A liquid-filled can on the outside of a rocket stage damps its wobble. We need the piece that closes the can's lower end and fixes it to its bracket.

- Can: thin aluminium tube, 174.96 mm bore, standing upright. Datum: its lower edge, on its axis.
- Bracket: 4.76 mm plate below the datum, with four 5.5 mm holes at x = ±45, y = ±45 mm, for M5 x 16 screws from below, and a 24 mm hole in the middle.
- Valve: a fill and relief valve comes up through the bracket's middle hole. It has an M12 x 1 nose 12 mm long above a 20 mm shoulder.
- Load: the full can weighs up to 13 kg and sees 8 g along its axis, about 1.0 kN.
- No liquid may get out past the screws.
- One a year.

This is a plug that must seal, take threads and stand on a bracket. It is a plain disc of 6061-T6, sawn oversize from 19.05 mm plate, turned to its diameter, then drilled and tapped in a jig. A laser's edge in plate this thick can stray by more than the adhesive's gap.

The thickness comes from the screws. An M5 x 16 screw reaches 11.2 mm past the bracket, so the threads are 13 mm deep and their drillings 15.4 mm. That leaves 3.6 mm of solid metal above each, and no screw hole opens into the liquid.

The disc is 174.6 mm across, which leaves 0.18 mm a side for adhesive. Its rim offers π x 174.6 x 19.05 = 10,400 mm2 of bond. Even if the whole 1.0 kN went through the glue, that would be 0.1 MPa.

One M12 x 1 thread goes through the middle for the valve, whose shoulder seats on the lower face.

The part in OpenSCAD (millimetres):

```openscad
// Can floor.

$fn = 96;

TUBE_FIT = 0.18;
CAN_D = 178;
CAN_T = 1.52;
CAN_BOLT = 45;
PITCH = 0.8;  // M5
FLOOR_T = 19.05;
eps = 1;

module four(x, y) {
    for (i = [-1, 1], j = [-1, 1])
        translate([i * x, j * y, 0])
            children();
}

// A hole going up from the underside.
module hole(d, depth) {
    translate([0, 0, -eps])
        cylinder(d = d, h = depth + eps);
}

// A blind thread, drilled three pitches deeper.
module tapped(d, depth) {
    hole(d, depth);
    hole(d - PITCH, depth + 3 * PITCH);
}

difference() {
    cylinder(r = CAN_D / 2 - CAN_T - TUBE_FIT, h = FLOOR_T, $fn = 360);
    four(CAN_BOLT, CAN_BOLT) tapped(5, 13);
    hole(12, FLOOR_T + eps);
}
```
